- Turns the thrust of a gland nut into grip: squeezes a rubber sleeve onto a 5 to 7 mm cable jacket and holds the jacket against an 80 N pull.
- All distances run outward from the housing's end face, on which the part sits.
- Housing: six dogs on a 13.0 mm circle, each 0.9 radially by 2.4 by 1.2 tall. They may take the nut's torque, so that the cable is not twisted.
- Rubber: sleeve 10.0 mm across, ending at 7.3; its 11.8 mm flange needs pressing home.
- Nut: bore 14.2 mm, then a cone at 36° to the axis, from 14.2 across at 6.8 to 8.2 across at 10.9. From there it advances 2 mm more.
- It must open again when the nut is loosened.
- Flame class V-0; −40 to +90 °C.
- 4,000,000 a year.

The cone moves in by 2 × tan 36° = 1.45 mm, so the part must bend that far and recover. PA6 V-0 is tough enough, and a straight-pull injection mould makes it in one shot.

A base 1.2 mm thick and 13.8 mm across presses the rubber flange. Six notches in it fit over the dogs, which centre the ring and stop it turning. Twelve fingers run out to 8.6 mm and just meet the cone at 11.6 mm across. Each is 7.4 mm long and about 0.8 mm thick at the root: 1.5 × 0.81 × 1.45 / 7.4² = 3.2% strain.

The slots are 1.0 mm wide. Closing by 1.45 mm uses up 2π × 1.45 = 9.1 mm of circumference, and twelve slots offer 12 mm, so the fingers do not jam first. They are slanted by 18°.

Each finger ends in a tooth, 6.8 mm across in the ring. It shuts the rubber in and bites the jacket; the grip is to be tested.

CAD program (FreeCAD, mm):

```python
"""Claw ring. Each finger squeezes the seal, and ends in a tooth that shuts the rubber in and bites the jacket."""

import FreeCAD as App
import Part
from FreeCAD import Vector
from math import radians, tan

DRAFT, ROOT_R = 0.5, 0.3
SLOPE = tan(radians(DRAFT))
DOGS, DOG_AT, DOG_T, DOG_W = 6, 6.5, 0.9, 2.4  # they centre the claw ring and keep it from turning
CABLE_HOLE_R = 4.1
CLAW_R, CLAW_BASE, CLAW_L, FINGER_R = 6.9, 1.2, 8.6, 5.8
FINGERS, FINGER_GAP, FINGER_SLANT, TOOTH_R, TOOTH_LEAD = 12, 1.0, 18, 3.4, 0.3
SEAL_R = 5.0
SEAL_L = 7.3

ORIGIN, X_AXIS = Vector(0, 0, 0), Vector(1, 0, 0)


def turned(*points):
    """A solid of revolution about X through (x, radius) points, closed to the axis."""
    outline = [(points[0][0], 0), *points, (points[-1][0], 0), (points[0][0], 0)]
    profile = Part.Face(Part.makePolygon([Vector(x, 0, r) for x, r in outline]))
    return profile.revolve(ORIGIN, X_AXIS, 360)


def drafted(x0, x1, r, grows=1):
    """The two ends of a drafted wall of least radius r, which grows with x or against it."""
    wide = r + (x1 - x0) * SLOPE
    return [(x0, r), (x1, wide)] if grows > 0 else [(x0, wide), (x1, r)]


def claw_bore():
    return turned(*drafted(0, SEAL_L, SEAL_R, -1), *drafted(CLAW_L - 2 * TOOTH_LEAD, CLAW_L - TOOTH_LEAD, TOOTH_R, -1))


def rectangle(x, width, height):
    """A rectangular wire across X, centred on the axis."""
    y, z = width / 2, height / 2
    return Part.makePolygon([Vector(x, -y, -z), Vector(x, y, -z), Vector(x, y, z), Vector(x, -y, z), Vector(x, -y, -z)])


def pockets(x, length, width, height, at, count, start=0, slant=0):
    """Drafted rectangular cutters that widen along X, spaced evenly around it at radius at."""
    grow = 2 * length * SLOPE
    cutter = Part.makeLoft([rectangle(x, width, height), rectangle(x + length, width + grow, height + grow)], True, True)
    cutter = cutter.rotated(ORIGIN, X_AXIS, slant).translated(Vector(0, at, 0))
    return [cutter.rotated(ORIGIN, X_AXIS, start + i * 360 / count) for i in range(count)]


claw = turned(*drafted(0, CLAW_BASE, CLAW_R, -1), *drafted(CLAW_BASE, CLAW_L, FINGER_R, -1))
shoulder = [e for e in claw.Edges if isinstance(e.Curve, Part.Circle) and abs(e.CenterOfMass.x - CLAW_BASE) < 1e-4]
claw = claw.makeFillet(ROOT_R, [min(shoulder, key=lambda e: e.Curve.Radius)])
claw = claw.cut(claw_bore())
claw = claw.cut(turned((CLAW_L - TOOTH_LEAD, TOOTH_R), (CLAW_L, CABLE_HOLE_R)))
claw = claw.cut(pockets(CLAW_BASE, CLAW_L, FINGER_R - TOOTH_R + 1.4, FINGER_GAP,
                        (TOOTH_R + FINGER_R) / 2, FINGERS, slant=FINGER_SLANT))
# notches for the housing's dogs
claw = claw.cut(pockets(0, CLAW_BASE + ROOT_R, DOG_T + 0.2, DOG_W + 0.3, DOG_AT, DOGS, start=90))

result = claw.removeSplitter()
Part.show(result)
```
